If a vehicle pulls steadily to one side, the crew corrects it on deck by setting this tab by hand. It extends the trailing edge of a tail fin, and must keep its setting when someone leans on it: allow 100 N at its rear edge.

Take the inner fixing hole as datum, and measure aft and outward. The fin is a flat plate, 15 mm thick, with M6 threads at 0 and 105 mm outward. Its trailing edge lies 29 mm aft of them and runs from 30 mm inward to 140 mm outward. The propeller's tips pass 151 mm inward, 76 mm aft. Nothing may stand more than 140 mm outward, where the lower fin's tip just reaches the floor.

The water flows past at up to 1.5 m/s. Four a year, for use in the sea.

Setting by hand means bending, so the tab is one flat sheet of 5052-H32, an alloy that bends cold without cracking and stands seawater. It is laser-cut, drilled and painted.

It reaches 135 mm behind the fin. At the fin's edge, where it bends, it is 194 mm high and 3 mm thick. A 100 N push at the rear gives 13.5 N m / 291 mm³ = 46 MPa, against a yield of about 193 MPa. It takes some 420 N there to change the setting, which a bending bar does and a knock from a hand doesn't.

The front laps the fin by 55 mm, with two 6.6 mm holes for the M6 screws. The inner edge slopes outward toward the rear and stays about 100 mm clear of the propeller's tips. The two rear corners are rounded 10 mm, so that they don't catch lines or hands.

CAD program (CadQuery, mm):

```python
"""Trim tab. y runs aft and z outward; the inner fixing hole, the brief's datum, lies at y 5636, z 550."""

import cadquery as cq

# A closed outline through (y, z) corners; the third number rounds that corner.
TAB_OUTLINE, TAB_T = [(5610, 476, 3), (5800, 520, 10), (5800, 660, 10), (5680, 683, 20), (5610, 683, 3)], 3
TAB_HOLES = [(5636, 550), (5636, 655)]

tab = cq.Workplane("YZ").polyline([p[:2] for p in TAB_OUTLINE]).close().extrude(TAB_T)
for y, z, radius in TAB_OUTLINE:
    tab = tab.edges(cq.selectors.NearestToPointSelector((TAB_T / 2, y, z))).fillet(radius)

tab = tab.cut(cq.Workplane("YZ").pushPoints(TAB_HOLES).circle(6.6 / 2).extrude(TAB_T))

result = tab
```
